- Job: closes the waist belt of an assist suit at the front, and lets the wearer draw it tight by hand.
- Datum: the middle of the belt's front, on its outer face.
- Belt: 90 mm high; its end lies 15 mm to the side of the datum, and it is flat to about 60 mm.
- Slide: a 3 mm round bar, upright, its axis 6 mm to the side and 3.1 mm off the belt's face, with 41 mm clear between its ends.
- Two slides sit 24 mm above and below the datum. Each takes one strap from either side.
- Load: about 60 N of belt tension on each strap.
- It is opened and closed daily, over clothing, in wet and dust.
- 240 a year.

The strap has to hold 60 N, yet open by hand. I use 38 mm webbing, 1.5 mm thick. It passes the 41 mm slide with 1.5 mm to spare each side, and two rows leave a 10 mm gap on the belt.

One leg, 60 mm from the bar, lies flat on the belt, which bends away under its last 5 mm. About 51 mm of it overlaps the belt, for sewing. The other end turns round the bar and comes back over the leg, where it closes by hook and loop. The turn halves the pull on that closure: 30 N over 48 by 38 mm is 0.02 N/mm².

The end stops 4 mm short of the leg's, so the layers step down. The blank is a plain strip of about 123 mm with 2 mm corners. It is cut by laser, which needs no tool. Being limp, it takes its shape when it is threaded round the bar.

Bare webbing wouldn't close: nothing on it holds the 30 N, and layers 0.2 mm apart leave no room for closed tapes, which take 2 to 3 mm. So 38 mm wide tape is sewn to the face that turns toward the bar, while the strip is still flat: 48 mm of hook at the free end, and 52 mm of loop at the end that is sewn to the belt. Both start 8 mm from the bar, so the turn stays limp. At 1.2 mm each, with 0.2 mm drawn between them, they hold the layers 2.6 mm apart. The free end still lies 0.6 mm below the top of the turn, so the strap stands no further off the belt.

CAD program (CadQuery, mm):

```python
"""Belt strap, as closed. The origin is on the axis of the slide's bar, at the middle of the strap's width: 6 mm to the side of the
middle of the belt's front, 24 mm above or below it, and 3.1 mm off the belt's face. x runs along the belt, away from the slide,
y is upright and z points away from the wearer."""

import math
import cadquery as cq

WEBBING = 1.5
LAP_GAP = 0.2  # drawn clearance between the closed tapes, and round the bar
TAPE_T, HOOK_L, LOOP_L = 1.2, 48, 52  # hook at the free end, loop on the leg; each as thick as it is when closed
TAB_W = 38
SLIDE_WIRE = 3
BELT_STRAP_L = 60


def loop(width, bar, leg, neck, tail):
    """Webbing that turns round a bar on the Y axis. Its leg lies under the bar toward +X, and from neck to tail its end lies flat over the leg, with the tapes between them."""
    radius, dip = (bar + WEBBING) / 2, 2 * WEBBING
    drop = radius - WEBBING - 2 * TAPE_T - LAP_GAP
    close = math.atan2(drop, neck) + math.asin(radius / math.hypot(drop, neck))
    setback = dip * math.tan(close / 2)
    inner, outer = radius - WEBBING / 2, radius + WEBBING / 2
    under, over = dip + WEBBING / 2, dip - WEBBING / 2  # radii of the dip's two faces
    x, z = neck + setback, dip - drop  # centre of the dip
    s, c = math.sin(close), math.cos(close)
    return (
        cq.Workplane("XZ")
        .moveTo(leg, -outer)
        .lineTo(0, -outer)
        .threePointArc((-outer, 0), (outer * s, outer * c))
        .lineTo(x - over * s, z - over * c)
        .tangentArcPoint((x, z - over), relative=False)
        .lineTo(tail, z - over)
        .lineTo(tail, z - under)
        .lineTo(x, z - under)
        .tangentArcPoint((x - under * s, z - under * c), relative=False)
        .lineTo(inner * s, inner * c)
        .threePointArc((-inner, 0), (0, -inner))
        .lineTo(leg, -inner)
        .close()
        .extrude(width / 2, both=True)
        .edges("|Z")
        .fillet(2)
    )


def belt_strap():
    """Its end is drawn tight through the slide and closes by hook and loop."""
    return loop(TAB_W, SLIDE_WIRE + LAP_GAP, BELT_STRAP_L, 7, BELT_STRAP_L - 4)


piece = belt_strap()
leg_face = -(SLIDE_WIRE + LAP_GAP) / 2  # height of the leg's face toward the bar
for end, length, z in ((BELT_STRAP_L, LOOP_L, leg_face), (BELT_STRAP_L - 4, HOOK_L, leg_face + TAPE_T + LAP_GAP)):
    tape = (
        cq.Workplane("XY")
        .box(length, TAB_W, TAPE_T, centered=(False, True, False))
        .edges("|Z")
        .fillet(2)
        .translate((end - length, 0, z))
    )
    piece = piece.union(tape)

result = piece
```
